In a contactor's normally closed circuit (380 V, 5 A), the wire is clamped at the front while the moving bridge presses from behind. This part links the two round a plastic block.
- Block: 5.2 mm thick, its outer end 15.8 mm from the contactor's axis. Distances y below run from that axis.
- In front of the block is a pocket 9.2 mm wide at its floor, from y 6 outward.
- Clamp: M3.5 x 0.6 screw at y 11.7, 0.8 N·m. A slot in the block's front, 5.2 mm wide and 1.4 mm deep, is free.
- Fixed tip: rivet with a 2 mm shank at y 12.5, facing rearward. A channel in the block's rear, 4.7 mm wide and 1.4 mm deep, clears its tail.
- The bridge presses with 0.75 N on each tip.
- It goes on from outside and holds itself.
- 1,200,000 needed yearly.

Clamp and tip face opposite ways with a block between them, so the strip is bent into a U that is pushed over the block from outside. Its arms stand 5.2 mm apart and lie against both faces.

Brass of 1.2 mm bends cleanly at a 1 mm inside radius. The arms are 6 mm wide: 7.2 mm², or 0.7 A/mm² at 5 A.

The front arm widens to a 9 mm pad under the clamp. Barbs of 0.25 and 0.3 mm on its edges bite into the pocket's walls and keep the U from backing off. A tapped collar, drawn 1.1 mm into the slot in the block, gives the screw 2.3 mm of thread.

The rear arm ends at y 9.3, just past the 2.1 mm hole for the tip's shank. All of it comes off one progressive die.

The model, in OpenSCAD:

```openscad
// NC contact. A U with the barbed terminal in front and the tip behind.

$fn = 96;
eps = 0.01;

FACE_Z = 83.1;
BLOCK_Y = 15.8;  // block that an NC contact grips
BLOCK_Z = 77.9;
SCREW_D = 3.5;
STRIP_T = 1.2;
BEND_R = 1;
COLLAR_H = 1.1;
STRIP_Y = 9.3;
NC_Y = 11.7;
NC_W = 6;
NC_PAD_W = 9;
NC_PAD = [7, 15];
BARB_L = 0.9;
NC_BARBS = [[9.2, 0.25], [14.3, 0.3]];
TIP_Y = 12.5;
TIP_HOLE = 2.1;
NC_BACK = BLOCK_Z - STRIP_T;

// Corners [u, v, radius] of an outline, from those of its right half.
function symmetric(half) = concat(
    half,
    [for (i = [len(half) - 1:-1:0]) [-half[i][0], half[i][1], half[i][2]]]
);

// The right edge of a strip that is pressed into a groove, start first.
function barbed(width, start, end, barbs) = [
    [width / 2, start, 0.6],
    for (b = barbs, tooth = [[0, BARB_L], [b[1], 0], [0, 0]])
        [width / 2 + tooth[0], b[0] - tooth[1], 0],
    [width / 2, end, 0.6]
];

function xy(c) = [c[0], c[1]];
function unit(v) = v / norm(v);

// Points of a right-angled corner p between a and b, rounded to radius r.
function rounded(a, p, b, r) =
    let (u = unit(a - p), v = unit(b - p), steps = ceil($fn / 4))
    [for (i = [0:steps])
        let (t = 90 * i / steps)
        p + r * (u * (1 - sin(t)) + v * (1 - cos(t)))];

module outline(corners) {
    n = len(corners);
    polygon([
        for (i = [0:n - 1])
            let (c = corners[i])
            each c[2] > 0
                ? rounded(xy(corners[(i + n - 1) % n]), xy(c), xy(corners[(i + 1) % n]), c[2])
                : [xy(c)]
    ]);
}

NC_PAD_SIDE = barbed(NC_PAD_W, NC_PAD[0], NC_PAD[1], NC_BARBS);

back = NC_BACK - FACE_Z;
inner = BLOCK_Y + BEND_R;
outer = inner + STRIP_T;
big = BEND_R + STRIP_T;

difference() {
    union() {
        rotate([90, 0, 90])
            linear_extrude(NC_W, center = true)
                outline([
                    [STRIP_Y, back, 0], [outer, back, big],
                    [outer, STRIP_T, big], [NC_Y, STRIP_T, 0],
                    [NC_Y, 0, 0], [inner, 0, BEND_R],
                    [inner, back + STRIP_T, BEND_R], [STRIP_Y, back + STRIP_T, 0]
                ]);

        linear_extrude(STRIP_T)
            outline(symmetric(NC_PAD_SIDE));

        // An extruded collar behind a strip, tapped M3.5: nearly four turns of thread.
        translate([0, NC_Y, -COLLAR_H])
            cylinder(h = COLLAR_H + eps, d = SCREW_D + STRIP_T);
    }

    translate([0, NC_Y, -COLLAR_H - eps])
        cylinder(h = COLLAR_H + STRIP_T + 2 * eps, d = SCREW_D);

    translate([0, TIP_Y, back - eps])
        cylinder(h = STRIP_T + 2 * eps, d = TIP_HOLE);
}
```
